- A level crossbar between two splayed legs of a sprayer's landing gear. It also carries half the tank.
- Datum: the middle of the bar.
- The legs' axes cross its line at x ±261.74. Sockets on the legs, bored to suit the bar, have their floors 20 mm short of those axes and are 26 mm deep.
- Two tank supports sit on it at x ±88.
- The tank's floor is 14 mm above the bar's axis.
- A full tank weighs 12 kg. In a hard landing at 2 g, each of its four supports presses down with 59 N.
- Rain, mud and spray.
- 30 a year; a farm workshop should be able to make a spare.

Under the tank, the worst bending lies between the two supports. Taking the bar as simply held at the legs' axes, it is 59 N x 0.174 m = 10.3 N m.

A tube 19.05 x 0.9 mm has a modulus of 222 mm³, so the stress is 46 MPa. That leaves room for what the legs add in a one-sided landing. The middle sinks by about 2 mm, which the tank doesn't notice. The tube's top lies 4.5 mm below the tank's floor, enough for the supports to wrap round it.

The length follows from the socket floors: 2 x (261.74 - 20) = 483.5 mm. The ends are bonded, so the bar needs no holes and keeps its full section.

It is sawn square from 7075-T6 tube and anodised against spray. A spare takes a saw and a length of stock.

The model, in CadQuery:

```python
"""Upper brace. Drawn along z from one end at z = 0; the brief's datum, the middle of the bar, is at z = length / 2, and its x runs along this z."""

import math
import cadquery as cq

BRACE_D, BRACE_WALL = 19.05, 0.9
ARM_ANGLE = 35
ARM_Z = 532
LEG_AT = 238
LEG_SPLAY = 24
UPPER_BRACE_Z = 382
BRACE_END = 20


def cos(angle):
    return math.cos(math.radians(angle))


def tan(angle):
    return math.tan(math.radians(angle))


LEG_X = LEG_AT * cos(ARM_ANGLE)


def leg_x(z):
    """Where a leg's axis passes the height z."""
    return LEG_X + (ARM_Z - z) * tan(LEG_SPLAY)


def brace_length(z):
    return 2 * (leg_x(z) - BRACE_END)


d = BRACE_D
wall = BRACE_WALL
length = brace_length(UPPER_BRACE_Z)

result = cq.Workplane("XY").circle(d / 2).circle(d / 2 - wall).extrude(length)
```
